This is the inner shell that holds a wearer's limb in a below-knee prosthesis. Each comes from a scan with a marked trim line; 400 a year, no two alike.

Datum: the liner pin's axis, tilted 8°, at the top face of the lock.

- Lock: a bar 19.05 wide, 22.2 high and 52 mm long, centred on the axis. It slides in from the inner side after the shell is finished.
- A pin guide, 24.6 mm across with a 90° cone below, screws into the lock from inside the limb's space and clamps it. Its top lies 8.8 mm up.
- The shank of the foot's carbon blade, 50 mm wide, stands behind the shell, leans back 12.5° and ends 64 mm above the datum, measured plumb. Epoxy bonds it to the shell's plain, round back before the braid goes on.
- Carbon braid, 1.5 mm thick, is laminated over the outside and carries the foot's prying.
- The wearer weighs 88 kg.
- The pin must find its hole blind. Sweat and water must drain. Skin and liner meet no sharp edge.

With every limb different, no mould pays, so the shell is sintered upright in PA12 from the scan. Under the braid its wall is about 2.5 mm, which makes 4 mm together. The brim has the full 4 mm and is rounded over, and covers the braid's edge.

The bottom is a bowl that slopes at 30° into the pin guide, so the pin slides to its hole from any side. Below it, a sleeve with side walls of 2.25 mm takes the lock with 0.25 mm of gap on either side and 0.5 mm underneath, for the scatter of print and bar. An arched window, 24 mm wide, lets the lock in, with a raised pad round it. A conical seat in the floor takes the guide's clamping.

The boss round the sleeve is hollow, to save weight. At the hollow's lower back the wall thins to 1.3 mm under the braid; that still sinters soundly, and lies below the shank's bond. The sleeve is open underneath for the pin's tip, and a 4 mm hole at the bottom lets water out. Paint seals the inside; the outside stays bare for the braid to bond.

CAD program (build123d, mm):

```python
"""Socket.

x = 0 at the back of the foot, z = 0 on the ground; toes toward -x, inner side toward +y.
The brief's datum, on the pin's axis at the lock's top face, lies at (-56, 0, 308.7); the axis leans back as it rises.
"""

import math
from bisect import bisect
from functools import cache
from build123d import *

SEAT = (-156, 32)  # on top of the foot's blade, where its course starts
SEAT_SLOPE = 3
SEAT_T = 7  # blade thickness there
BLADE_FORE = [14, (140, 11), 53]
BLADE_AFT = [14, (235, 25), 9, (57, 75), 61, (132, -25.5), 131]
TAPER_FORE = [15, (60, 12), 74]
TAPER_AFT = [42, (100, 12), (296, 13), (67.3, 75.5), 60, (123, -26), 140]  # the blade's underside
SOCKET_WALL = 4  # shell and braid together
SOCKET_ROWS = [  # z, front, back, half width, tilt of the section
    (255.5, -64, -61, 1.5, 8),
    (256.5, -72, -55, 8, 8),
    (259, -79, -48, 15, 8),
    (264, -85, -42, 22, 8),
    (272, -89.5, -35, 29, 8),
    (279, -93, -29, 34.5, 8),
    (282, -94, -28, 35, 8),
    (296, -91.5, -22, 33, 5),
    (310, -91, -15, 34.5, 2),
    (322, -93, -8, 39, 0),
    (335, -96, -3, 44, 0),
    (348, -97, 0, 47, 0),
    (364, -96, 4, 48, 0),
    (384, -93, 9, 49, 0),
    (404, -91, 12, 50, 0),
    (422, -91, 12, 52, 0),
    (434, -94, 14, 54, 0),
    (450, -99, 21, 55, 0),
    (464, -106, 22, 56, 0),
    (485, -111, 23, 55, 0),
    (516, -112, 23, 51, 0)]
TURNS = [0, 7, 13, 17, 20, 23, 26, 29, 32, 36, 40, 45, 51, 58, 66, 75, 86, 100, 116, 132, 148, 164, 180]  # points of a section, closest round the wrap's corners
BRIM_STEP = 15
BRIM_Z = [450, 461, 481, 500, 509, 511, 509, 503, 493, 481, 468, 459,
          457, 462, 474, 488, 500, 506, 507, 503, 492, 473, 455, 447]  # round from the back over the inner side
BRIM_BLEND = 404  # above this the sections rise to the brim
WRAP_W, WRAP_R, WRAP_T, WRAP_BLEND = 64, 10, 2.5, 20  # round the shank, where it has two more plies
BRAID_T = 1.5  # round the socket
WRAP_ROWS = [(270, -42, 0.4), (282, -31, 0.6), (289, -25, 0.72), (294, 0, 0.97), (304, 0, 1), (373, 0, 1), (382, -2.5, 1), (394, -10, 0.9), (414, -36, 0.6)]  # z, set forward, share of the width
KEEL_FROM, KEEL_RISE = 311, 40  # over this height the sections go from round to keeled
BOWL_SLOPE, BOWL_KNEE, BOWL_TOP = 30, 338, 352  # the bowl is a funnel round the pin guide, and rounds into the wall
LOCK_AT, LOCK_TILT, PORT_TURN = (-60, 0, 280.5), 8, 15
LOCK_W, LOCK_H, LOCK_TOP = 19.05, 22.225, 28.5  # the housing's bar
LOCK_GAP, LOCK_LEAD, SLEEVE_T = 0.25, 0.3, 2.5  # its seat in the socket
HOLLOW_R, HOLLOW_AT, HOLLOW_EAVES, FLOOR_T = 28.5, 8, 37, 4  # the boss is hollow round that seat and under the bowl
DRAIN_D = 4
PORT_H = 16.5
PORT_FACE = 26
PORT_END = -23.5
WINDOW_W, WINDOW_H, WINDOW_ARCH, WINDOW_R = 24, 22, 5, 3
BOSS_ROWS = [(22, 9), (27, 7), (31, 4.8), (34.5, 3.4), (36, 2)]  # the pad round the window: out from the axis, width of its rim
PIN_ROOM = 12
GUIDE_D = 12
GUIDE_L = 6
GUIDE_NECK_D = 10.6
GUIDE_MOUTH, GUIDE_LAND, GUIDE_RIM, GUIDE_GAP = 24, 0.3, 2, 0.2  # a 90 degree funnel out to its edge, which lies just under the bowl


def polar(angle, length=1.0):
    return Vector(math.cos(math.radians(angle)), math.sin(math.radians(angle))) * length


def walk(steps, depth, below, way):
    """Stretches (start, middle, end, slope at the start, turn) from the seat; the course lies depth under it, the line below the course."""
    slope, out = SEAT_SLOPE, []
    here = Vector(*SEAT) + polar(slope - 90, depth + below)
    for step in steps:
        if isinstance(step, tuple):
            radius, turn = math.copysign(step[0], step[1]) + below, way * step[1]
            centre = here + polar(slope + 90, radius)
            points = [centre + polar(slope + turn * k / 2 - 90, radius) for k in range(3)]
        else:
            turn, points = 0, [here + polar(slope, way * step * k / 2) for k in range(3)]
        out.append((*points, slope, turn))
        here, slope = points[2], slope + turn
    return out


def course(fore, aft, depth=0.0, below=0.0):
    """The stretches from front to rear, with one straight across the seat."""
    front = [(c, b, a, slope + turn, -turn) for a, b, c, slope, turn in walk(fore, depth, below, -1)][::-1]
    rear = walk(aft, depth, below, 1)
    a, c = front[-1][0], rear[0][2]
    return [*front[:-1], (a, (a + c) / 2, c, SEAT_SLOPE, 0), *rear[1:]]


def tangent(point, slope):
    """The plane that touches a course: x aft along it, z up from it."""
    along, up = polar(slope), polar(slope + 90)
    return Plane((point.X, 0, point.Y), (along.X, 0, along.Y), (up.X, 0, up.Y))


BLADE = course(BLADE_FORE, BLADE_AFT)
TAPER = course(TAPER_FORE, TAPER_AFT, SEAT_T)
TOE, _, _, ARCH, _, MAIN_BEND, _, _, SHANK = BLADE
SHANK_PLANE = tangent(SHANK[2], SHANK[3])  # at the shank's cut end: x up along it, z forward
SHANK_T = (SHANK[0] - TAPER[-1][0]).dot(polar(SHANK[3] + 90))
WRAP_BACK = SHANK_PLANE.offset(-SHANK_T - WRAP_T)
LOCK = Location(LOCK_AT) * Rot(0, LOCK_TILT, 0) * Rot(0, 0, 90 + PORT_TURN)  # x toward the port
PORT = Location((0, 0, PORT_H))
LOCK_FOOT = LOCK_TOP - LOCK_H
GUIDE_FOOT = LOCK_TOP + GUIDE_GAP + 0.3 - GUIDE_L
GUIDE_TOP = GUIDE_FOOT + GUIDE_L + (GUIDE_MOUTH - GUIDE_D) / 2 + GUIDE_LAND + GUIDE_RIM
GUIDE_SEAT_R = GUIDE_MOUTH / 2 + GUIDE_LAND + GUIDE_GAP


def read(rows, at):
    """The row at that place, on smooth curves through the rows that never overshoot them."""
    at = min(max(at, rows[0][0]), rows[-1][0])
    k = min(bisect([row[0] for row in rows], at), len(rows) - 1) - 1

    def rate(j, i):
        j = min(max(j, 0), len(rows) - 2)
        return (rows[j + 1][i] - rows[j][i]) / (rows[j + 1][0] - rows[j][0])

    def slope(j, i):
        p, q = rate(j - 1, i), rate(j, i)
        return 2 * p * q / (p + q) if p * q > 0 else 0

    h = rows[k + 1][0] - rows[k][0]
    t = (at - rows[k][0]) / h
    return [(1 + 2 * t) * (1 - t) ** 2 * rows[k][i] + t * (1 - t) ** 2 * h * slope(k, i) + t * t * (3 - 2 * t) * rows[k + 1][i] + t * t * (t - 1) * h * slope(k + 1, i)
            for i in range(1, len(rows[0]))]


def spread(start, end, count):
    return [start + (end - start) * k / count for k in range(count + 1)]


def wrap_radius(turn, back, half):
    """From the socket's middle to the wrap, a rectangle with round corners."""
    way = polar(turn)
    if way.X <= 1e-6:
        return half * abs(way.Y) ** 4
    c, s = way.X, abs(way.Y)
    corner = Vector(back - WRAP_R, half - WRAP_R)
    if back * s / c <= corner.Y:
        return back / c
    if half * c / s <= corner.X:
        return half / s
    along = corner.X * c + corner.Y * s
    return along + math.sqrt(WRAP_R ** 2 - corner.length ** 2 + along ** 2)


def socket_point(turn, z, inside=0.0, wrapped=False):
    """A point of the socket's outside, wrapped with the bulge over the shank or plain; inside = 1 is on its inner face."""
    front, back, half, tilt = read(SOCKET_ROWS, z)
    middle, deep, way = (front + back) / 2, (back - front) / 2, polar(turn)
    drop = math.tan(math.radians(tilt))
    fullness = 2 + 0.3 * way.X * min(max((z - KEEL_FROM) / KEEL_RISE, 0), 1)  # keeled over the shin, flat over the calf
    limb = (abs(way.X / deep) ** fullness + abs(way.Y / half) ** fullness) ** (-1 / fullness)
    radius = limb - inside * SOCKET_WALL
    if wrapped and WRAP_ROWS[0][0] < z < WRAP_ROWS[-1][0]:
        forward, share = read(WRAP_ROWS, z)
        shank = WRAP_BACK.origin.X + (z - drop * WRAP_W - WRAP_BACK.origin.Z) / math.tan(math.radians(SHANK[3]))
        wrap = wrap_radius(turn, shank + forward - middle, share * WRAP_W / 2)
        radius = max(limb, wrap) + max(WRAP_BLEND - abs(limb - wrap), 0) ** 2 / WRAP_BLEND * (max(way.X, 0) * way.Y) ** 2
    return Vector(middle + radius * way.X, radius * way.Y, z - drop * radius * way.X)


def brim(turn):
    return read([(k * BRIM_STEP, BRIM_Z[k % len(BRIM_Z)]) for k in range(-1, len(BRIM_Z) + 2)], turn % 360)[0]


def outer_point(turn, z):
    return socket_point(turn, z, wrapped=True)


def braid_point(turn, z):
    """A point of the inner shell, under the braid."""
    along, up = socket_point(turn + 1, z) - socket_point(turn - 1, z), socket_point(turn, z + 0.5) - socket_point(turn, z - 0.5)
    return socket_point(turn, z) - along.cross(up).normalized() * BRAID_T


def inner_point(turn, z):
    return socket_point(turn, z, 1)


def funnel_height(radius):
    return GUIDE_TOP + (radius - GUIDE_SEAT_R) * math.tan(math.radians(BOWL_SLOPE)) + GUIDE_GAP


def bowl_point(turn, share):
    """A point of the bowl, that share of the way from inside the pin guide's seat up to the wall."""
    upright = Plane(Location(LOCK_AT) * Rot(0, LOCK_TILT, 0))
    reach = upright.to_local_coords(socket_point(turn, BOWL_KNEE, 1))
    across = Vector(reach.X, reach.Y)
    funnel = lambda radius: upright.from_local_coords(across.normalized() * radius + Vector(0, 0, funnel_height(radius)))
    start, knee = funnel(GUIDE_NECK_D), funnel(across.length)
    return start * (1 - share) ** 2 + knee * 2 * share * (1 - share) + socket_point(turn, BOWL_TOP, 1) * share ** 2


def socket_ring(place):
    """A ring in two halves, from the back round to the front; place gives its point at each turn."""
    halves = []
    for side in (1, -1):
        ends = [(place(side * (turn + 0.5)) - place(side * (turn - 0.5))) for turn in (0, 180)]
        halves.append(Edge.make_spline([place(side * turn) for turn in TURNS], ends, parameters=[*map(float, TURNS)], scale=False))
    return Wire(halves)


def level_ring(place, z):
    return socket_ring(lambda turn: place(turn, z))


def wall_rings(place, levels):
    """Level rings, then rings that rise to the brim."""
    wings = [socket_ring(lambda turn: place(turn, BRIM_BLEND + share * (brim(turn) - BRIM_BLEND))) for share in spread(0, 1, 11)[1:]]
    return [*(level_ring(place, z) for z in levels), *wings]


@cache
def braid_rings(place):
    """The rings of the braid's outer or inner face, closest round the boss's end and the wrap's lip."""
    bottom, lip = SOCKET_ROWS[0][0], WRAP_ROWS[2][0]
    return wall_rings(place, [*(bottom + rise for rise in (0, 0.3, 1, 2, 3.5, 5.5, 8)), *spread(bottom + 11, lip, 9), *spread(lip, lip + 6, 6)[1:], lip + 8, *spread(lip + 11, BRIM_BLEND, 24)])


def closed(lofts, ends):
    """The solid that lofts through rings and two flat ends shut in."""
    return Solid(Shell([*(face for rings in lofts for face in Shell.make_loft(rings).faces()), *map(Face.make_surface, ends)])).fix()


def socket_shell():
    """Up under the braid, out over its edge, over the round brim, down the inside and into the bowl."""
    outside, edge = braid_rings(braid_point), braid_rings(outer_point)[-1]
    inside = wall_rings(inner_point, spread(BOWL_TOP, BRIM_BLEND, 12))
    bowl = [socket_ring(lambda turn: bowl_point(turn, share)) for share in spread(0, 1, 4)[:-1]]
    rim = [socket_ring(lambda turn: socket_point(turn, brim(turn) + SOCKET_WALL / 2 * math.sin(over), (1 - math.cos(over)) / 2)) for over in spread(0, math.pi, 6)]
    return closed([outside, [outside[-1], edge], rim, inside, [*bowl, inside[0]]], [outside[0], bowl[0]])


def window(across, grow=0.0):
    """The arched window of the port, on a plane that far from the lock's axis."""
    w, h = WINDOW_W / 2 + grow, WINDOW_H / 2 + grow
    with BuildSketch(Plane(LOCK * PORT * Location(Plane.YZ.offset(across)))) as view:
        with BuildLine():
            Polyline((-w, h), (-w, -h), (w, -h), (w, h))
            ThreePointArc((w, h), (0, h + WINDOW_ARCH), (-w, h))
        make_face()
        fillet(view.vertices(), WINDOW_R + grow)
    return view.sketch


def lock_body(gap=0.0):
    """The bar of the lock housing, or with a gap its seat in the socket; the pin guide draws it up against the seat's roof."""
    with BuildPart() as body:
        with Locations((0, 0, LOCK_TOP)):
            Box(2 * (PORT_FACE + gap), LOCK_W + 2 * gap, LOCK_H + 2 * gap, align=(Align.CENTER, Align.CENTER, Align.MAX))
    return body.part


def lock_room():
    """What the lock and the hollow round it take from the socket's boss."""
    roof = lambda radius: (radius, funnel_height(radius) - FLOOR_T / math.cos(math.radians(BOWL_SLOPE)))
    with BuildPart() as room:
        with BuildSketch(Plane.XZ) as hollow:
            with BuildLine():
                RadiusArc((0, HOLLOW_AT - HOLLOW_R), (HOLLOW_R, HOLLOW_AT), -HOLLOW_R)
                Polyline((HOLLOW_R, HOLLOW_AT), (HOLLOW_R, LOCK_TOP), roof(HOLLOW_EAVES), roof(GUIDE_SEAT_R + SLEEVE_T), (0, PORT_H), (0, HOLLOW_AT - HOLLOW_R))
            make_face()
            fillet(hollow.vertices().sort_by(Axis.Y)[-1], SLEEVE_T)
        revolve(axis=Axis.Z)
        with Locations((0, 0, LOCK_FOOT - SLEEVE_T)):  # the sleeve round the housing
            Box(4 * PORT_FACE, LOCK_W + 2 * SLEEVE_T, 2 * LOCK_H, align=(Align.CENTER, Align.CENTER, Align.MIN), mode=Mode.SUBTRACT)
        split(bisect_by=Plane.YZ.offset(PORT_FACE - SLEEVE_T), keep=Keep.BOTTOM)  # the wall behind the window
        add(lock_body(LOCK_GAP))
        with Locations((PORT_END, 0, LOCK_FOOT)):  # the sleeve is open underneath, for the pin's tip
            Box(PORT_FACE - FLOOR_T - PORT_END, PIN_ROOM, 2 * FLOOR_T, align=(Align.MIN, Align.CENTER, Align.CENTER))
        with BuildSketch(Plane.YZ.offset(PORT_FACE - LOCK_LEAD)), Locations((0, (LOCK_TOP + LOCK_FOOT) / 2 - LOCK_GAP)):
            Rectangle(LOCK_W + 2 * LOCK_GAP, LOCK_H + 2 * LOCK_GAP)
        extrude(amount=LOCK_LEAD, taper=-45)
        with BuildSketch(Plane.XZ):  # the pin guide's seat
            neck, cone = GUIDE_D / 2 + GUIDE_GAP, GUIDE_TOP - GUIDE_RIM + GUIDE_GAP
            Polygon((0, PORT_H), (neck, PORT_H), (neck, cone - GUIDE_SEAT_R + neck), (GUIDE_SEAT_R, cone), (GUIDE_SEAT_R, GUIDE_TOP + FLOOR_T), (0, GUIDE_TOP + FLOOR_T), align=None)
        revolve(axis=Axis.Z)
    return room.part


def boss_drain():
    with BuildPart() as drain:
        with Locations(LOCK):
            Cylinder(DRAIN_D / 2, 2 * HOLLOW_R, align=(Align.CENTER, Align.CENTER, Align.MAX))
    return drain.part


def port_pad():
    with BuildPart() as pad:
        loft([window(*row).face() for row in BOSS_ROWS])
    return pad.part


with BuildPart() as socket:
    add(socket_shell())
    add(port_pad())
    add([LOCK * lock_room(), boss_drain()], mode=Mode.SUBTRACT)
    extrude(window(PORT_FACE), WINDOW_W, mode=Mode.SUBTRACT)

result = socket.part
```
